A drum lampshade has two wire rings, each 353 mm across the outside of the wire, with their planes 248 mm apart. Nothing joins the rings yet except this part: it has to hold them apart, keep the drum round, and give a fabric cover a smooth surface to be glued to. Light must pass through it evenly.

A 60 W bulb, 60 mm across, hangs on the shade's axis. Top and bottom are open, so warm air rises past. Any upright joint will be backed from inside by a separate strip, and bindings will hide the upper and lower edges. Dry rooms, 300 a year, put together by hand.

The drum curves one way only, so a flat panel rolled round the rings will do, with no mould. I use translucent PET sheet, 0.5 mm thick: thin enough to roll by hand, and stiff as a cylinder once both edges are fixed to the rings.

The panel is 248 mm high, from one ring's plane to the other, so each edge lies against a wire and the glue holds it there. Rolled, it is 354 mm outside and sits directly on the rings. Its ends stop 0.4 mm apart. An overlap would show as a ridge under the fabric, and the backing strip closes the joint anyway.

The sheet stays 146 mm from the bulb's glass. It is laser cut with square corners, which lets the joint run upright.

The part in FreeCAD (millimetres):

```python
"""Liner."""

from math import degrees, pi

import FreeCAD as App
import Part
from FreeCAD import Vector

SHADE_D = 356
SHADE_H = 254
CLOTH_T = 0.5
LINER_T = 0.5
WIRE_D = 4
SEAM_GAP = 0.4
COVER_R = SHADE_D / 2 - CLOTH_T
LINER_R = COVER_R - CLOTH_T
FOLD_R = (CLOTH_T + LINER_T + WIRE_D) / 2
RING_Z = FOLD_R + CLOTH_T
PANEL_H = SHADE_H - 2 * RING_Z


def wrap_angle(r, length=None):
    """Degrees that a strip covers; without a length it closes to its seam."""
    return degrees((length or 2 * pi * r - SEAM_GAP) / r)


r = LINER_R
t = LINER_T
h = PANEL_H
length = None

arc = wrap_angle(r, length)
profile = Part.makePolygon([
    Vector(r - t, 0, 0),
    Vector(r, 0, 0),
    Vector(r, 0, h),
    Vector(r - t, 0, h),
    Vector(r - t, 0, 0),
])
strip = Part.Face(profile).revolve(Vector(0, 0, 0), Vector(0, 0, 1), arc)
strip = strip.rotated(Vector(0, 0, 0), Vector(0, 0, 1), 180 - arc / 2)

result = strip
Part.show(result)
```
